- Takes the outward thrust of a hand-turned worm shaft inside a zinc housing.
- Datum: the shaft's axis, and the housing's end wall at 0, measured inwards.
- The end wall has a 9.0 mm bore, in which the shaft's 8.92 mm journal runs.
- The shaft's shoulder stands 3.15 mm from the wall. A steel washer, 9 × 15 × 1 mm, lies against the shoulder; 0.15 mm of end play is wanted.
- The space is a tunnel with a round roof of 7.65 mm radius about the axis. Its sides splay by 3°, and it is open below: the end wall reaches only 4.9 mm below the axis, and the sides beside the part 3.5 to 4.9 mm. The part goes in on the shaft, along the axis.
- Thrust: 0.7 kN in use, 1.7 kN at full hand force, with slow turning.
- Grease, −20 to 60 °C.
- 100,000 a year.

The shoulder leaves 3.15 mm. Less the washer and the end play, that makes the bushing 2 mm thick.

It is injection moulded in acetal, which slides well against the steel washer. The washer covers a ring from 9.2 to 15 mm, 110 mm². The end wall stops 4.9 mm below the axis, so about 20 mm² of that ring has nothing behind it. On the other 90 mm², full hand force gives a mean of 1.7 kN / 90 mm² = 19 MPa and normal use 8 MPa. Acetal yields at about 65 MPa at room temperature and 40 MPa at 60 °C, so it bears this.

The outline follows the tunnel with 0.15 mm of room: a round top of 7.5 mm radius on two legs splayed by 3°. The legs keep it from turning with the shaft. Their lower corners are rounded to 1.5 mm.

The 9.2 mm bore is wider than the housing's 9.0 mm, so the housing's own bore guides the shaft. The bushing is loose in the tunnel and may hang on the journal by its own slight weight, but the only load it carries is thrust. The even 2 mm wall has no undercut and needs only a simple mould.

The part in CadQuery (millimetres):

```python
"""Worm bushing."""

from math import cos, radians, sin, tan
import cadquery as cq

DRAFT = 3
BUSH_T = 2
BUSH_R = 7.5
BUSH_BORE = 9.2


def arch(radius, left, right, depth):
    """A round top on two splayed legs."""
    a, b = radians(left), radians(right)
    return (
        cq.Workplane("XY")
        .moveTo(-radius * cos(a), radius * sin(a))
        .threePointArc((0, radius), (radius * cos(b), radius * sin(b)))
        .lineTo(radius / cos(b) + depth * tan(b), -depth)
        .lineTo(-radius / cos(a) - depth * tan(a), -depth)
        .close()
    )


bushing = (
    arch(BUSH_R, DRAFT, DRAFT, BUSH_R)
    .extrude(BUSH_T)
    .edges("|Z")
    .edges("<Y")
    .fillet(1.5)
    .faces(">Z")
    .workplane(origin=(0, 0, 0))
    .hole(BUSH_BORE)
)

result = bushing
```
